Operators switch, charge and connect an outdoor tracked vehicle at one small panel on its sloping rear.

- Datum: the centre of the hull's window, 170 x 44 mm. All fittings and their nuts must pass through it.
- M4 fixing points in the hull: (±92, ±29) and (0, ±29) mm. A foam seal lies under the rim.
- Round fittings, with nut size across flats: emergency stop M16 (19) with a 24 mm head, power switch M16 (19), charging socket M20 (23), 24 V outlet M16 (19), host socket M12 (14), 12 V outlet M12 (14), antenna M6 (8).
- A 48 V outlet with a body of 8.2 x 16 mm and two M3 screws 25 mm apart.
- The stop must be easy to hit without touching a plug.
- Rain, mud, and daily handling with plugs and tools.
- Room on the slope: 400 x 85 mm. 200 a year.

Daily plugging would chip a coating, so the panel is bare 304 stainless, 1.52 mm thick. It is laser cut flat, which gives every opening in one step, and then deburred.

At 200 x 72 mm it overlaps the window by 14 to 15 mm all round, enough for the seal and six 4.5 mm screw holes.

Eight fittings must share 170 x 44 mm, so they are staggered, with every nut inside the window. The emergency stop sits at one end, 49 mm from the charging socket, centre to centre. At 30 mm, under 7 mm stay free between the stop's head and the ring of a charging plug, at least 23 mm across, and a hand that hits the stop meets the plug. At 49 mm, 25 mm stay free, and the stop's other side has no fittings, so a hand can come from there. The antenna sits above the charging socket, also over 25 mm from the stop's head. The power switch is at the other end, so nobody mistakes one for the other.

Round holes are 0.2 mm larger than their threads. The 48 V outlet has a cut-out of 8.6 x 16.4 mm and two 4.2 mm holes for closed self-clinching M3 nuts, which keep water from following its screws. These must be of the kind hardened for stainless sheet, as ordinary ones don't bite into 304. Their holes lie 4.3 mm from the edge of the cut-out, less than the usual 4.8 mm, so a block must fill the cut-out while they are pressed in.

CAD program (build123d, mm):

```python
"""Control panel."""

from build123d import *

def shifted(point, by):
    return tuple(a + b for a, b in zip(point, by))


def grid(dx, dy):
    """The four corners of a rectangle about the origin."""
    return [(i * dx / 2, j * dy / 2) for i in (-1, 1) for j in (-1, 1)]


thin_t = 1.52
clear = {3: 3.4, 4: 4.5, 5: 5.5, 6: 6.6, 8: 9, 10: 10.5}
clinch = {3: (4.2, 6.3, 1.5), 4: (5.4, 7.9, 2), 5: (6.4, 8.7, 2), 6: (8.7, 11, 4)}  # self-clinching nuts: shank, body, height
panel_l = 200
panel_w = 72
panel_r = 5
panel_screws = grid(184, 58) + [(0, -29), (0, 29)]
stop_at, power_at, antenna_at, xt60_at, outlet_12_at = (72, 4), (-72, 10), (30, 15), (-52, -5), (-73, -12)
charge_at, host_at, outlet_24_at = (24, -6), (0, 8), (-20, -10)  # the charging plug's ring stays 25 mm clear of the stop's head
charge_m, host_m, outlet_24_m = 20, 12, 16  # three sizes, so that none of these plugs fits another's socket; the 12 V outlet is M12 like the host's, and only its contacts differ
xt60_body = (8.2, 16)
xt60_span = 25
pilot_play = 0.2
xt60_screws = [shifted(xt60_at, (0, s * xt60_span / 2)) for s in (-1, 1)]
panel_fittings = [(stop_at, 16), (power_at, 16), (charge_at, charge_m), (host_at, host_m), (outlet_24_at, outlet_24_m), (outlet_12_at, 12), (antenna_at, 6)]

with BuildPart() as panel:
    with BuildSketch():
        RectangleRounded(panel_l, panel_w, panel_r)
        with Locations(*panel_screws):
            Circle(clear[4] / 2, mode=Mode.SUBTRACT)
        for at, thread in panel_fittings:
            with Locations(at):
                Circle((thread + pilot_play) / 2, mode=Mode.SUBTRACT)
        with Locations(xt60_at):
            RectangleRounded(xt60_body[0] + 0.4, xt60_body[1] + 0.4, 0.5, mode=Mode.SUBTRACT)
        with Locations(*xt60_screws):
            Circle(clinch[3][0] / 2, mode=Mode.SUBTRACT)
    extrude(amount=-thin_t)

result = panel.part
```
